Design the hand knob for a fine adjuster on a vacuum flange. It is on the air side, at room temperature, and used with thin gloves. It must pass on 0.5 N·m in normal use and survive 1 N·m.

Datum: the thrust washer on which the knob's inner end runs. From there outward the shaft has a 5 mm seat up to 22 mm, then an M5 thread up to 32 mm. A taper from the 6 mm journal runs out 0.5 mm past the washer. A flat on the seat, from 14 to 20 mm, is there to take the torque. An M5 lock nut, 8 mm across flats and 6.2 mm high, sets the shaft's end play and should not catch a glove.

The fixed housing surrounds the shaft up to 9.4 mm, with a 12.2 mm bore. A thumb screw presses on the knob at 5.4 mm; its own rim starts 32 mm from the axis, and fingers need 15 mm between. 40 a year.

Two fingers on a 32 mm rim give 0.5 N·m with about 16 N each, and 16 mm stays free to the thumb screw's rim. A larger knob would soon eat into the 15 mm that fingers need.

It is turned from 6061 and anodised black. Hub, knurled rim and bore come from one chucking, so the knob runs true.

The hub is 12 mm across and 12 mm long. It turns inside the housing, gives the thumb screw a surface to press on, and keeps the rim 2.6 mm off the housing. The rim is 20 mm long.

The bore is 5 mm with a 1 mm chamfer at the inner end, which clears the shaft's taper. An M4 set screw, 17 mm up, meets the middle of the flat and takes the torque. At the outer end a recess, 13 mm across and 8 mm deep, swallows the 6.2 mm lock nut, so nothing stands proud.

The part in CadQuery (millimetres):

```python
"""Knob. The rim is knurled."""

import cadquery as cq

LEAD_IN = 0.4
KNOB_LEAD = 1
KNOB_HUB_D, KNOB_HUB_L, KNOB_D, KNOB_L = 12, 12, 32, 20
KNOB_BORE = 5
KNOB_SINK_D = 13
KNOB_SINK = 8
KNOB_SCREW_Z = 17

KNOB_TOP = KNOB_HUB_L + KNOB_L

hub = cq.Workplane("XY").circle(KNOB_HUB_D / 2).extrude(KNOB_HUB_L).faces("<Z").edges().chamfer(0.5)
rim = (
    cq.Workplane("XY", origin=(0, 0, KNOB_HUB_L))
    .circle(KNOB_D / 2)
    .extrude(KNOB_L)
    .faces("<Z or >Z")
    .edges()
    .chamfer(1)
)
knob = hub.union(rim)

# shaft bore, sunk at the top
knob = (
    knob.faces(">Z")
    .workplane(origin=(0, 0, KNOB_TOP))
    .cboreHole(KNOB_BORE, KNOB_SINK_D, KNOB_SINK)
)
knob = knob.faces(">Z").edges(cq.selectors.RadiusNthSelector(0)).chamfer(LEAD_IN)
knob = knob.faces("<Z").edges(cq.selectors.RadiusNthSelector(0)).chamfer(KNOB_LEAD)

# set screw, from the rim into the bore
set_screw = cq.Workplane("YZ", origin=(0, 0, KNOB_SCREW_Z)).circle(4 / 2).extrude(KNOB_D)

result = knob.cut(set_screw)
```
